- Holds the upper edge of one heater card upright in a toaster, and ties the chamber's two end walls together.
- Datum: the middle of the card's upper edge.
- Card: mica, 0.5 mm thick, with two tabs 10 mm wide and 3 mm high, centred 45 mm either side of the datum.
- End walls: inner faces 153 mm apart, 0.8 and 0.4 mm thick. Each has a flat slot, 6.2 x 1 mm, centred 0.2 mm above the card's edge.
- Room: a bread slot begins 7.5 mm to one side of the card's plane, and moving bread grids come up to 5.2 mm below its edge.
- Load: under 1 N pulling the walls apart, and knocks from a 30 g card.
- The heater runs at about 600 °C.
- 900,000 a year.

Heat decides the material. The bar touches a card whose ribbon runs at 600 °C, and zinc melts at 420 °C, so galvanised sheet is out. I use bare stainless 430, 0.4 mm thick, stamped in a progressive die.

A flat strip 153 mm long would be floppy, so both edges are turned down into a channel. It is 12.4 mm wide, which keeps it 1.3 mm outside the bread slot's edge, and its flanges end 4 mm below the card's edge, 1.2 mm above the grids.

Two slots of 10.2 x 0.7 mm take the card's tabs with 0.2 mm of play, so the brittle mica is located but not squeezed. A 6 mm tab at each end passes through its wall and is folded over by 3.5 mm. That holds the walls together without a screw in the hot zone.

The model, in OpenSCAD:

```openscad
// Card bar.

$fn = 96;

FRONT_T = 0.8;
LINER = 0.4;
HALF_L = 76.5;
TAB_W = 6;
TAB_FOLD = 3.5;
CARD_T = 0.5;
CARD_TAB_X = 45;
CARD_TAB_W = 10;
BEND_R = 0.3;
eps = 0.01;

function arc(c, r, a0, a1, n = $fn / 4) =
    [for (i = [0:n]) let (a = a0 + (a1 - a0) * i / n) c + r * [cos(a), sin(a)]];

// The section of a bar along x with its two upper edges rounded.
module channel(half_w, z0, z1, radius) {
    hull() {
        translate([-half_w, z0])
            square([2 * half_w, z1 - radius - z0]);
        for (s = [1, -1])
            translate([s * (half_w - radius), z1 - radius])
                circle(radius);
    }
}

// A tab that leaves the bar along +x through an end wall, and is folded to -z.
module tab(wall_t, t = LINER) {
    inner = HALF_L + wall_t;
    outer = inner + t;
    low = t / 2 - TAB_FOLD;
    bend = [inner - BEND_R, -BEND_R];
    rotate([90, 0, 0])
        linear_extrude(TAB_W, center = true)
            polygon(concat(
                [[HALF_L - 1, 0]],
                arc(bend, BEND_R, 90, 0),
                [[inner, low], [outer, low]],
                arc(bend, BEND_R + t, 0, 90),
                [[HALF_L - 1, t]]
            ));
}

module bar() {
    rotate([90, 0, 90])
        linear_extrude(2 * HALF_L, center = true)
            difference() {
                channel(6 + LINER / 2, -4, LINER, 2 * LINER);
                channel(6 - LINER / 2, -4 - eps, 0, LINER);
            }

    tab(FRONT_T);
    rotate([0, 0, 180])
        tab(LINER);
}

module card_slots() {
    for (s = [1, -1])
        translate([s * CARD_TAB_X, 0, LINER / 2])
            cube([CARD_TAB_W + 0.2, CARD_T + 0.2, LINER + 2 * eps], center = true);
}

difference() {
    bar();
    card_slots();
}
```
